- Job: hides and shields the bearing turret between a fixed base and the column that turns on it.
- Datum: floor and column axis.
- Above: a round deck, 229.4 mm in diameter, from height 308 to 318, with M4 threads in its rim at height 313, at 60, 180 and 300 degrees. The column's floor plate starts at 318.
- Below: the base's plastic cover, top at 160, which stands still while the column turns 170 degrees each way.
- Inside: a turret of 150 mm.
- Outside: a pedal block 204 mm from the axis.
- Load: knocks from shoes and mops; wiped with disinfectant.
- 60 a year.

A rolled sheet would leave a seam that collects dirt, and it would have to be trued to the deck. I turn the skirt from 6061 tube instead: round, seamless and without tooling.

The bore is 230 mm, which slips over the 229.4 mm deck with 0.3 mm all round. With a 3 mm wall it is stiff enough to be kicked and weighs about 0.9 kg.

It runs from height 168 to 318. The upper end finishes flush with the deck, so the floor plate can lie flat on top. The lower end stays 8 mm above the base cover, which keeps the turning skirt off a thermoformed top that won't be perfectly flat. Three 4.5 mm holes meet the deck's threads.

The inner and outer edges of both ends have a 0.3 mm chamfer. With sharp corners, the lower rim could cut a hand that wipes along it.

The model, in CadQuery:

```python
"""Turret skirt."""

import cadquery as cq

CLEAR = {2.5: 2.9, 3: 3.4, 4: 4.5, 5: 5.5, 6: 6.6, 8: 9, 10: 11, 12: 13.5}
COVER_TOP = 160
TURRET_TOP = 308
DECK_TOP = 318
TURRET_R = 118
EDGE_BREAK = 0.3  # comes off the cut edges that a hand meets

skirt = (
    cq.Workplane("XY", origin=(0, 0, COVER_TOP + 8))
    .circle(TURRET_R)
    .circle(TURRET_R - 3)
    .extrude(DECK_TOP - COVER_TOP - 8)
    .faces("|Z")
    .edges()
    .chamfer(EDGE_BREAK)
)

drill = (
    cq.Workplane("YZ", origin=(TURRET_R - 5, 0, (DECK_TOP + TURRET_TOP) / 2))
    .circle(CLEAR[4] / 2)
    .extrude(10)
)
for a in (60, 180, 300):
    skirt = skirt.cut(drill.rotate((0, 0, 0), (0, 0, 1), a))

result = skirt
```
